Foaming oil comes back into a small tank through two openings in its roof, and has to lose its air before it reaches the outlets in the floor. The part fits between two flat stainless end plates 190 mm apart, 25 mm below the roof's outer face, where the tank is 218 mm wide inside; the oil, up to 45 l/min, falls in at 25 and 35 mm from the front plate, 40 mm to either side of the middle. A 4 mm dipstick that leans sideways by 26° crosses this level 140 mm from the front plate and 27 mm off the middle, and 24 tanks are built a year.

Air leaves oil fastest from a thin, wide film, so I catch the returns on a flat tray and make them travel sideways. It is 190 mm long, to reach both end plates and be welded to them, and 160 mm wide. That leaves 29 mm along each side for the oil to run down the tank's wall.

The rear plate closes the tank, and no torch reaches the tray behind it. With a plain rear edge the tray would hang by its front weld alone, with all its 190 mm unsupported. So the rear edge has two tabs, each 20 mm wide and 3 mm long, 50 mm to either side of the middle, which make the tray 193 mm long overall. They pass through slots in the 3 mm rear plate, end flush with its outer face and are welded oil-tight from outside. I ask the end plates' designer for these two slots, in the rear plate only: each 20.4 mm wide and 1.9 mm high, with its middle 25.75 mm below the roof's outer face. That leaves 0.2 mm all round each tab.

It is laser-cut from 1.5 mm 304, which welds to the stainless ends. Oil and splash are its only load, so it needs no folds.

The dipstick needs a way through. A 34 mm hole round its crossing point lets the leaning 4 mm rod pass without being aimed. Oil can fall through this hole too, but its edge lies almost 100 mm from the nearer return, so the oil has spread out before it gets there.

CAD program (build123d, mm):

```python
"""Tank tray. The returning oil spreads over it and sheds its air; the dipstick passes its hole."""

from math import radians, tan
from build123d import *

TANK_XS = (1362, 1558)
TANK_Z = -228
TANK_HEIGHT = 130
TANK_SHEET = 1.5
TANK_END = 3
FILLER_AT = (1505, 39)
FILLER_LEAN = 26
FILLER_D = 38
FILLER_WALL = 2
DOWN = (Align.CENTER, Align.CENTER, Align.MAX)


def drill(places, d, depth):
    with Locations(*places):
        Cylinder(d / 2, depth, align=DOWN, mode=Mode.SUBTRACT)


def block(xs, ys, zs, radius=0, mode=Mode.ADD):
    """A box between two values on each axis, with all its edges rounded if a radius is given."""
    low, size = [min(v) for v in (xs, ys, zs)], [abs(v[1] - v[0]) for v in (xs, ys, zs)]
    solid = Solid.make_box(*size, Plane(tuple(low)))
    add(solid.fillet(radius, solid.edges()) if radius else solid, mode=mode)


TANK_TOP = TANK_Z + TANK_HEIGHT / 2
TANK_LENGTH = TANK_XS[1] - TANK_XS[0] - 2 * TANK_END
WIDE_HOLE = FILLER_D - 2 * FILLER_WALL
TRAY_Z, TRAY_WIDTH = -188, 160
TAB_YS, TAB_WIDTH = (-50, 50), 20

dipstick = Pos(FILLER_AT[0] - TANK_XS[0] - TANK_END, FILLER_AT[1] - round((TANK_TOP - TRAY_Z) * tan(radians(FILLER_LEAN))))
with BuildPart() as tray:
    block((0, TANK_LENGTH), (-TRAY_WIDTH / 2, TRAY_WIDTH / 2), (-TANK_SHEET, 0))
    # tabs that pass through slots in the rear end plate, and are welded from outside
    for y in TAB_YS:
        block((TANK_LENGTH, TANK_LENGTH + TANK_END), (y - TAB_WIDTH / 2, y + TAB_WIDTH / 2), (-TANK_SHEET, 0))
    drill([dipstick], WIDE_HOLE, TANK_SHEET)

result = tray.part
```
